The rotor of a small servomotor is a 22.5 mm pack of sheets with ten magnets glued round it. One sheet is to be designed.

- Shaft: a knurled seat of 16 mm; the pack is pressed on and passes on up to 2.2 N m.
- Magnets: flat underneath, 8 mm wide and 2.5 mm thick at the middle, evenly spaced. They must be located sideways while the glue sets.
- A 0.2 mm tape goes over the magnets, and the finished rotor measures 33 mm across.
- The pack is lined up on two 2 mm pins while it is bonded.
- Speed up to 6,000 r/min. The field turns with the rotor, so its flux hardly changes.
- 900,000 sheets a year.

Since the flux is nearly steady, thin low-loss sheet would be wasted here. M400-50A at 0.5 mm needs 45 sheets for the pack, and self-bonding strip joins them.

The 33 mm outside, less tape and magnets, puts the ten flats 13.8 mm from the axis. Between each two stands a nib 0.76 mm wide at its foot and 0.5 mm high. The flats are 8.17 mm wide between nibs, so an 8 mm magnet drops in with 0.17 mm of play.

The bore is 15.95 mm, for a press fit on the 16 mm knurl. The two pin holes lie at 10.9 mm, each under the middle of a magnet. The flux parts to both sides there, so the holes cost little. Bore, holes and flats fall in one stroke of a compound die, which keeps the magnets true to the shaft.

The model, in build123d:

```python
"""Rotor sheet. Ten flats for the magnets, with a nib between each two; two holes line the sheets up on the stacking pins."""

from math import cos, radians, sin, tan
from build123d import *

POLES = 10
ROTOR_T = 0.5
ROTOR_FLAT = 13.8
ROTOR_BORE = 15.95
NIB_D = 0.8
STACKING_HOLE, STACKING_R = 2, 10.9


def slope(angle, length):
    return length * tan(radians(angle))


def repeated(corners, count):
    """Corners (x, y, radius) of one sector, repeated round the axis."""
    turns = [radians(360 * k / count) for k in range(count)]
    return [(x * cos(t) - y * sin(t), x * sin(t) + y * cos(t), r) for t in turns for x, y, r in corners]


def rounded(corners, plane=Plane.XY):
    """A face through corners (x, y, radius)."""
    with BuildSketch(plane) as sketch:
        Polygon(*[(x, y) for x, y, _ in corners], align=None)
        for radius in sorted({r for _, _, r in corners if r}):
            spots = [Vector(x, y) for x, y, r in corners if r == radius]
            fillet([v for v in sketch.vertices() if any((Vector(v) - s).length < 1e-4 for s in spots)], radius)
    return sketch.sketch


NIB_FOOT = (ROTOR_FLAT, slope(180 / POLES, ROTOR_FLAT) - NIB_D / 2)
ROTOR_OUTLINE = repeated([(NIB_FOOT[0] + 0.5, -NIB_FOOT[1] - 0.16, 0.25), (NIB_FOOT[0], -NIB_FOOT[1], 0), (*NIB_FOOT, 0), (NIB_FOOT[0] + 0.5, NIB_FOOT[1] + 0.16, 0.25)], POLES)

with BuildPart() as sheet:
    extrude(rounded(ROTOR_OUTLINE), ROTOR_T)
    Hole(ROTOR_BORE / 2)
    with PolarLocations(STACKING_R, 2):
        Hole(STACKING_HOLE / 2)

result = sheet.part
```
